A pallet pusher slides along two steel channels, which lie on their sides and open toward it. It needs four sliding pieces, 240 a year.

- Inside, a channel is 64 mm high and 37 mm deep. The pusher's side face stands 42 mm from the channel's web.
- That face has two M8 threads for each piece, 44 mm apart along the travel and 30 mm above the lower flange.
- The channels are welded in place and may be a few millimetres out of line.
- The pusher weighs 25 kg and moves at 0.22 m/s. If a pallet jams, one piece may be pressed on a flange with 560 N.
- Dust lies in the channels, and nobody will grease them.

The screws must stay tight for years.

Dry running in dust on plain steel suggests acetal, which slides without grease. At 240 a year I mill it from block; a mould would not pay.

The shoe is 80 long, 60 high and 38 deep. That leaves 4 mm to the upper flange and 4 mm to the web, so channels that are slightly out of line do not pinch it. It rests on the lower flange over about 74 x 33 mm. Even a jam's 560 N gives only 0.23 N/mm². The four corner edges are chamfered by 3 mm.

Acetal creeps under a screw head, which would loosen the screws. The two holes are therefore 12 mm wide and take steel sleeves 18 mm long. The plastic left under the counterbore is 17.9 mm, so the head clamps the sleeve and not the shoe. The counterbores, 15 wide and 20.1 deep, sink the heads well below the sliding side.

The model, in OpenSCAD:

```openscad
/* Shoe, lying on the face that meets the pusher (z = 0): x runs along the travel, y along its height from the middle, 30 above the lower flange, and z toward the channel's web. */

$fn = 96;

SHOE = [80, 60, 38];
SHOE_CHAMFER = 3;
SHOE_SCREWS = 44;
SHOE_SLEEVE = [8.4, 12, 18];
COUNTERBORE = 15;
eps = 0.01;

module block() {
    linear_extrude(SHOE[2])
        hull() {
            square([SHOE[0] - 2 * SHOE_CHAMFER, SHOE[1]], center = true);
            square([SHOE[0], SHOE[1] - 2 * SHOE_CHAMFER], center = true);
        }
}

module screw_hole() {
    seat = SHOE_SLEEVE[2] - 0.1;  // the screw's head bears on the sleeve
    translate([0, 0, -eps])
        cylinder(d = SHOE_SLEEVE[1], h = SHOE[2] + 2 * eps);
    translate([0, 0, seat])
        cylinder(d = COUNTERBORE, h = SHOE[2] - seat + eps);
}

difference() {
    block();
    for (x = [-1, 1] * SHOE_SCREWS / 2)
        translate([x, 0, 0])
            screw_hole();
}
```
